Two identical latches hold down the lid of an outdoor instrument case, so we need 4,000 a year. Each hangs on the lid and hooks under a lip on the base.

Take the pin's axis as datum, y toward the case and z up. The pin is 3 mm thick, between lid guards at least 18.1 mm apart. The lid's rim has its front at y = 5.5 and its top at z = −3.5. The base's lip has its underside at z = −24, from y = 5.7 to 6.7; behind it the underside slopes up. The base's wall is at y = 12.8, and beyond y = 10.8 a rib stands 8.7 mm to one side of the latch's middle.

The latch swings 90° and must stay open by itself while the lid closes. It should catch a lid that stands about 4 mm ajar, pull it shut against a sponge seal and stay shut. A finger opens it with 10 to 50 N. Temperatures run from −10 to 40 °C.

The seal's push reaches the hook about 6 mm inboard of the pin, so it tends to swing the latch open. A nib 0.8 mm high behind the lip prevents that; it has to dip about 0.5 mm to pass.

Beyond the nib, a ramp ends 28.5 mm from the pin. As its tip passes the lip's front it is √(28.5² − 5.7²) = 27.9 mm below the pin, about 4 mm lower than the closed lip, and so catches the lid ajar.

A tail reaches 40 mm below the pin for the finger. With 50 N at its end and a friction of 0.3, the lip holds the nib with about 101 N toward the case and 62 N downward: about the pin, 24 × 101 − 6.7 × 62 balances 50 × 40. The downward push acts 9 mm from the middle of the 3.5 mm wall above the hook, so that wall sees about (50 × 16 + 62 × 9)/(17.4 × 3.5²/6) = 38 MPa. ABS yields at about 40 to 45 MPa at room temperature, but at only about 35 to 38 MPa at 40 °C, so on a hot day a 50 N pull can bend the wall for good. The latch must therefore be moulded in PC-ABS, which still yields above 42 MPa at 40 °C; it is hardly stiffer and shrinks about as much, so shape and mould can stay.

A seat 4.8 mm across takes an O-ring of 1.2 mm cord. The 0.9 mm left around the pin squeezes it by a quarter, and its friction holds the latch open. A flat heel rests on the lid's rim at 90°.

The latch is injection moulded and drawn along the pin, so hook, nib and ramp need no slides. Nib and ramp are 1 mm shorter at each end to clear the rib.

CAD program (build123d, mm):

```python
"""Latch. The ramp draws the lid down, and the nib snaps behind the skirt's lip."""

from build123d import *

ROOM_W = 147
RIM_W = 10.5
SKIRT_H = 11
LID_RIM_H = 9.5
SKIRT_Y = -ROOM_W / 2 - RIM_W
LATCH_Y = -89.5
LATCH_Z = 13
LATCH_W = 17.4
LATCH_PIN = (3, 24, 9.2, 12)
LIP_T, NIB_H, RAMP = 1.2, 0.8, (4.4, 2.5)  # the latch's ramp catches a lid that is 4 ajar
RING_SEAT = (4.8, 1.8)
SIDES = (-1, 1)
UP = (Align.CENTER, Align.CENTER, Align.MIN)


def mirrored(xs, *rest):
    return [(s * x, *rest) for x in xs for s in SIDES]


def pin_hole(d, length):
    return Cylinder(d / 2, length, rotation=(0, 90, 0), mode=Mode.SUBTRACT)


hook, skirt, heel = -LATCH_Z - SKIRT_H, SKIRT_Y - LATCH_Y, LATCH_Z - LID_RIM_H
nib = skirt + LIP_T
crest = Vector(nib + 1.3, hook + NIB_H)
tip = crest + Vector(RAMP[0], -RAMP[1])
with BuildPart() as latch:
    with BuildSketch(Plane.YZ):
        Polygon((heel, 8), (0.5, 8), (-4, 2), (-4, hook - 16), (-1, hook - 16), (0, hook - 4), (tip.X, tip.Y - 1.2), tip, crest, (nib + 0.9, crest.Y),
                (nib, hook), (0.5, hook), (-0.5, hook + 1), (-0.5, -11), (skirt, -11), (skirt, -8.5), (-0.5, -8.5), (-0.5, -5), (heel, -2.5), align=None)
        fillet(vertices().group_by(Axis.X)[0], 1.2)
    extrude(amount=LATCH_W / 2, both=True, taper=0.5)
    with Locations(*mirrored([LATCH_W / 2], nib + 4.5, hook)):  # the nib clears the base's rib
        Box(2, 10, 10, mode=Mode.SUBTRACT)
    with Locations(*[Rot(0, s * 90, 0) for s in SIDES]):
        Cone(LATCH_PIN[0] / 2 + 0.1, LATCH_PIN[0] / 2 + 0.2, LATCH_W / 2, align=UP, mode=Mode.SUBTRACT)
    with Locations((LATCH_W / 2, 0)):
        pin_hole(RING_SEAT[0], 2 * RING_SEAT[1])

result = latch.part
```
